Inside a sealed camera box, a lamp or camera gives off 1 W and has to shed it into the aluminium back cover. Design the piece that bridges the gap. There are three in each box, so 120 a year.

Zero is the floor of a round seat in the cover, 12.2 mm across and 0.5 mm deep. The lamp's back is a plane that crosses the seat's axis 18.68 mm above zero and leans 12° from parallel to the cover. Between that plane and your piece goes a soft thermal pad, 12 mm across and 2 mm thick. It should be squeezed to 1.5 mm, evenly.

The piece itself may cost at most 2 K at 1 W. The air inside is dry, and nothing but the pad presses on it.

Two kelvin over this length needs metal. A 12 mm rod of 6061-T6 fills the seat and matches the pad. At 1 W it loses 0.017 / (167 x 0.000113) = 0.9 K.

An even squeeze means that the top must lean like the lamp's back, so the upper end is cut at 12°. The pad's 1.5 mm, measured along the post's axis, takes 1.53 mm of the 18.68 mm. That leaves 17.15 mm on the axis, about 15.9 mm on the short side and 18.4 mm on the long side.

One square and one bevelled saw cut make the whole part, with no turning or milling. Tumbling takes off the burrs. It stays bare, as the box is dry. Heat-conducting epoxy fixes it in the seat, with the long side where the lamp's back is farthest from the cover.

The model, in CadQuery:

```python
"""Heat post."""

import math
import cadquery as cq

MAST_LEAN = 12
CAMERA_DEPTH = 32
CAMERA_CHIN = -15
VISOR_DEPTH = 1.5
WINDOW_T = 2
WINDOW_UP = 21
COVER_GAP = 2
POST_D = 12
POST_SEAT = 0.5
GAP_PAD_FITTED = 1.5


def sin(degrees):
    return math.sin(math.radians(degrees))


def cos(degrees):
    return math.cos(math.radians(degrees))


WINDOW_PLANE = cq.Plane(
    origin=(0, CAMERA_CHIN, CAMERA_DEPTH),
    xDir=(1, 0, 0),
    normal=(0, -sin(MAST_LEAN), cos(MAST_LEAN)),
)  # parallel to the lamp's back
WINDOW_AT = WINDOW_PLANE.location * cq.Location((0, WINDOW_UP, -VISOR_DEPTH - WINDOW_T))
HOT_FACE = -17.2
POST_TOP = (WINDOW_AT * cq.Location((0, 0, HOT_FACE - GAP_PAD_FITTED))).toTuple()[0]
POST_L = POST_TOP[2] + COVER_GAP + POST_SEAT

above = (
    cq.Workplane(cq.Plane(origin=(0, 0, POST_L), xDir=(1, 0, 0), normal=WINDOW_PLANE.zDir))
    .rect(4 * POST_D, 4 * POST_D)
    .extrude(2 * POST_D)
)
post = cq.Workplane("XY").circle(POST_D / 2).extrude(POST_L + POST_D).cut(above)

result = post
```
